Three small servo motors in each robot carry a pinion on a keyed shaft. One common piece should hold each pinion hard against its shaft's shoulder.

From the motor's flange, the 19 mm shaft ends at 40 mm and the pinion's clamping face lies at 42 mm. The pinion's bore is 19 mm, with a 0.5 mm chamfer at that face. On one of the three pinions the face lies at the bottom of a recess, 28 mm across and 12 mm deep.

An M6 × 16 socket screw with a 10 mm head goes into the shaft's end. It should find at least 10 mm of thread and pulls with about 10 kN. The piece turns at up to 5,000 rpm in grease, so it must sit centrally. That makes 4,500 a year.

The pull must reach the pinion and not end on the shaft. So the piece is a disc with a short stem, turned from C45 in one chucking.

The stem is 18.8 mm across and 1.5 mm long. It enters the pinion's 19 mm bore and centres the disc, yet stops 0.5 mm short of the shaft's end. The screw therefore always clamps the pinion.

The disc is 27 mm across, which fits the 28 mm recess, so one piece serves all three motors. Between the bore's chamfer and its own 0.3 mm edge chamfer it bears on a ring from 20 to 26.4 mm: 10,000 / 233 = 43 MPa, and a little more for the keyway's gap, which is modest for steel.

At 3 mm thick, with the stem and the gap, it uses 5 mm of the screw and leaves 11 mm in the thread. The hole is 6.6 mm.

The model, in FreeCAD:

```python
"""Wrist retainer."""

import FreeCAD as App
import Part
from FreeCAD import Vector

SMALL_LEAD = 0.3  # lead-in chamfers
CLEARANCE = {4: 4.5, 5: 5.5, 6: 6.6, 8: 9, 10: 11, 12: 13.5, 16: 17.5, 20: 24}

# AC servo motor 200 V 1 kW
shaft, reach, end_screw = 19, 40, 6

face = 42
RETAINER_GAP = 0.5
RETAINER_T = 3

ends = (reach + RETAINER_GAP, face + RETAINER_T)
spigot_r = (shaft - 0.2) / 2
flange_r = (shaft + 8) / 2
bore_r = CLEARANCE[end_screw] / 2

# (radius, level)
profile = [
    (bore_r, ends[0]),
    (spigot_r - SMALL_LEAD, ends[0]),
    (spigot_r, ends[0] + SMALL_LEAD),
    (spigot_r, face),
    (flange_r - SMALL_LEAD, face),
    (flange_r, face + SMALL_LEAD),
    (flange_r, ends[1] - SMALL_LEAD),
    (flange_r - SMALL_LEAD, ends[1]),
    (bore_r, ends[1]),
]
points = [Vector(r, 0, z) for r, z in profile]
section = Part.Face(Part.makePolygon(points + points[:1]))

result = section.revolve(Vector(0, 0, 0), Vector(0, 0, 1), 360)
Part.show(result)
```
